Design the compound gear that drives the output wheel of a servo. It turns on a fixed 1.5 mm pin and stands on the end of another gear on the same pin, whose top is 3.8 mm across and spins faster. Call that contact height 0.

Input comes from a pinion with 10 teeth, module 0.4, 25°, shift +0.35, addendum 1.25 modules, at 9.0 mm centres, between 3.2 and 6.2 mm. The output wheel has 41 teeth, module 0.4, 20°, shift -0.1, addendum 0.9 modules, at 11.4 mm centres, between 0 and 3.5 mm; our input wheel passes over it. Backlash is 0.04 and 0.03 mm, shared.

The cover's roof is at 6.75 mm. A boss round the pin, 3.6 mm across at its end, comes down to 4.8 mm and should leave 0.2 mm of end play.

At stall the gear passes on 0.16 N m. Up to 60 °C, damp, greased; 500,000 a year.

The wheel goes on top and the pinion points down, because the output wheel lies lowest. Centres give 45 - 10 = 35 teeth above and 57 - 41 = 16 below.

The pinion starts at 0.3 mm and the wheel at 4.0 mm, so 3.2 mm of face is in mesh and 0.5 mm stays free between the two wheels. Each pinion tooth carries 0.16 / 0.0032 = 50 N, or 39 MPa before the form factor and about double with it. That is close to what PA6-GF30 bears when hot and damp, and plain nylon would not do.

A nose 3.2 mm across and 0.3 mm high is the only part that rubs on the faster gear below. In the top a well 4.2 mm wide, with its floor at 4.6 mm, lets the cover's boss reach in and hold the pin close to the load.

It is injection moulded through three gates on top of the rim, with teeth and bore in the same tool half.

CAD program (CadQuery, mm):

```python
"""Third gear."""

import math
import cadquery as cq

ROOT_R = 0.35  # inside corners
# module, pinion, wheel, angle, shift, pinion_addendum, wheel_addendum, backlash
STAGES = [(0.25, 10, 62, 20, 0.7, 1.5, 0.55, 0.05), (0.3, 10, 50, 20, 0.55, 1.4, 0.65, 0.05),
          (0.4, 10, 35, 25, 0.35, 1.25, 0.8, 0.04), (0.4, 16, 41, 20, 0.1, 1.1, 0.9, 0.03)]
ROOT_CLEARANCE = 0.25  # modules
GEAR3_FACE = 2.2
GEAR3_H = 6.2
GEAR3_NOSE_D, GEAR3_NOSE_H = 3.2, 0.3  # the thrust face on which it rides on the faster gear below
GEAR3_RIM_D, GEAR3_DISH, GEAR3_WELL_D, GEAR3_WELL = 10.4, 0.8, 4.2, 1.6  # the cover's pin boss reaches down into the well
GEAR_BORE = 1.54
PIN_MOUTH = 0.15


def slope(degrees):
    return math.tan(math.radians(degrees))


def polar(radius, radians):
    return radius * math.cos(radians), radius * math.sin(radians)


def peg(d, z0, z1, draft):
    """A round boss or hole, d across at z0 and narrowing toward z1."""
    end_r = d / 2 - abs(z1 - z0) * slope(draft)
    return (
        cq.Workplane("XZ")
        .polyline([(0, z0), (d / 2, z0), (end_r, z1), (0, z1)])
        .close()
        .revolve(360, (0, 0, 0), (0, 1, 0))
    )


def teeth(module, angle, backlash, count, shift, addendum, mate_addendum, z, height):
    """Spur teeth with involute flanks and round roots, thinned by half the backlash. A tooth lies on +x."""
    angle = math.radians(angle)
    pitch_r, step = module * count / 2, 2 * math.pi / count
    base_r, tip_r, root_r = pitch_r * math.cos(angle), pitch_r + module * addendum, pitch_r - module * (mate_addendum + ROOT_CLEARANCE)
    thick = module * (math.pi / 2 + 2 * shift * math.tan(angle)) - backlash / 2

    def half(r):
        roll = math.acos(min(base_r / r, 1))
        return thick / (2 * pitch_r) + math.tan(angle) - angle - math.tan(roll) + roll

    foot_r = max(base_r, root_r + 0.3 * module)
    flank = [foot_r, (foot_r + tip_r) / 2, tip_r]
    outline = cq.Workplane("XY", origin=(0, 0, z)).moveTo(*polar(foot_r, -half(foot_r)))
    for k in range(count):
        a = k * step
        rise, fall = [polar(r, a - half(r)) for r in flank], [polar(r, a + half(r)) for r in flank[::-1]]
        outline = (
            outline.threePointArc(rise[1], rise[2])
            .lineTo(*fall[0])
            .threePointArc(fall[1], fall[2])
            .threePointArc(polar(root_r, a + step / 2), polar(foot_r, a + step - half(foot_r)))
        )
    return outline.close().extrude(height)


def pinion_teeth(number, z, height):
    module, pinion, _, angle, shift, pinion_addendum, wheel_addendum, backlash = STAGES[number]
    return teeth(module, angle, backlash, pinion, shift, pinion_addendum, wheel_addendum, z, height)


def wheel_teeth(number, z, height):
    module, _, wheel, angle, shift, pinion_addendum, wheel_addendum, backlash = STAGES[number]
    return teeth(module, angle, backlash, wheel, -shift, wheel_addendum, pinion_addendum, z, height)


dish = peg(GEAR3_RIM_D, GEAR3_H, GEAR3_H - GEAR3_DISH, draft=5).edges("<Z").fillet(ROOT_R)

gear = (
    peg(GEAR3_NOSE_D, GEAR3_NOSE_H, 0, draft=10)
    .union(pinion_teeth(3, GEAR3_NOSE_H, GEAR3_H - GEAR3_FACE - GEAR3_NOSE_H))
    .union(wheel_teeth(2, GEAR3_H - GEAR3_FACE, GEAR3_FACE))
    .cut(dish)
    .cut(peg(GEAR3_WELL_D, GEAR3_H - GEAR3_DISH, GEAR3_H - GEAR3_WELL, draft=5))
    .cut(peg(GEAR_BORE, 0, GEAR3_H - GEAR3_WELL, draft=0))
    .cut(peg(GEAR_BORE + 2 * PIN_MOUTH, 0, PIN_MOUTH + 0.05, draft=45))  # lead-in chamfer
)

result = gear
```
